Cases ride on a pair of sloping rails, and need holding down by something that adjusts by hand to their thickness. One such holder goes on the outer face of each rail.

Datum: the rail's underside; "up" is square to the rail.
- Three M5 screws stand out from the rail's web like studs, 29 mm up and 44 mm apart. Each takes a spring washer and a wing nut.
- The cases lie on the rail's flange, 2 mm up, and are 50 to 70 mm thick. Their sides are about 9 mm inside the web's outer face.
- Taller boxes, up to 250 mm wide, must still fit between two opposite holders on rails 318 mm wide outside.

A bouncing 50 kg case lifts each holder with up to 245 N. Mud, rain, gloved hands. 480 a year.

A flat plate that slides on the studs, with a lip over the case, needs only laser cutting and one fold. It is 2 mm S235, powder coated, 117 mm long to span the three screws.

The slots are 6 mm wide and 43 mm long. With M5 screws they give 38 mm of travel, so the lip's underside closes on cases from about 42 to 79 mm thick.

The lip is 20 mm deep and reaches 18 mm inside the rail's outer face, about 9 mm over the case's edge. Two opposite lips leave 282 mm for tall boxes.

With 245 N at the lip's tip, the plate bends most across the three slots: 245 × 19 mm on 99 mm of remaining width gives about 70 MPa. Whether hand-tight wing nuts hold that pull without slipping has to be tested. Corners are rounded for gloves.

The model, in CadQuery:

```python
"""Bracket."""

import cadquery as cq

SHEET = 2
BOLT_Y = 29
BRACKET_PITCH = 44
BRACKET_L = 117
BRACKET_LOW = 13
BRACKET_TOP = 81
BRACKET_LIP = 20
SLOT_W, SLOT_UP, SLOT_DOWN = 6, 2, 35
BRACKET_BOLTS = [k * BRACKET_PITCH for k in (-1, 0, 1)]

# Section of bent sheet: inside radius SHEET, outside radius 2 * SHEET
bracket = (
    cq.Workplane("YZ")
    .moveTo(BRACKET_LOW, SHEET)
    .lineTo(BRACKET_TOP - 2 * SHEET, SHEET)
    .tangentArcPoint((BRACKET_TOP, -SHEET), relative=False)
    .lineTo(BRACKET_TOP, SHEET - BRACKET_LIP)
    .lineTo(BRACKET_TOP - SHEET, SHEET - BRACKET_LIP)
    .lineTo(BRACKET_TOP - SHEET, -SHEET)
    .tangentArcPoint((BRACKET_TOP - 2 * SHEET, 0), relative=False)
    .lineTo(BRACKET_LOW, 0)
    .close()
    .extrude(BRACKET_L / 2, both=True)
)
bracket = bracket.edges("|Z").edges("<Y").fillet(4)
bracket = bracket.edges("|Y").edges("<Z").fillet(2)

slots = (
    cq.Workplane("XY")
    .pushPoints([(x, BOLT_Y + (SLOT_DOWN - SLOT_UP) / 2) for x in BRACKET_BOLTS])
    .slot2D(SLOT_UP + SLOT_DOWN + SLOT_W, SLOT_W, 90)
    .extrude(SHEET)
)

result = bracket.cut(slots)
```
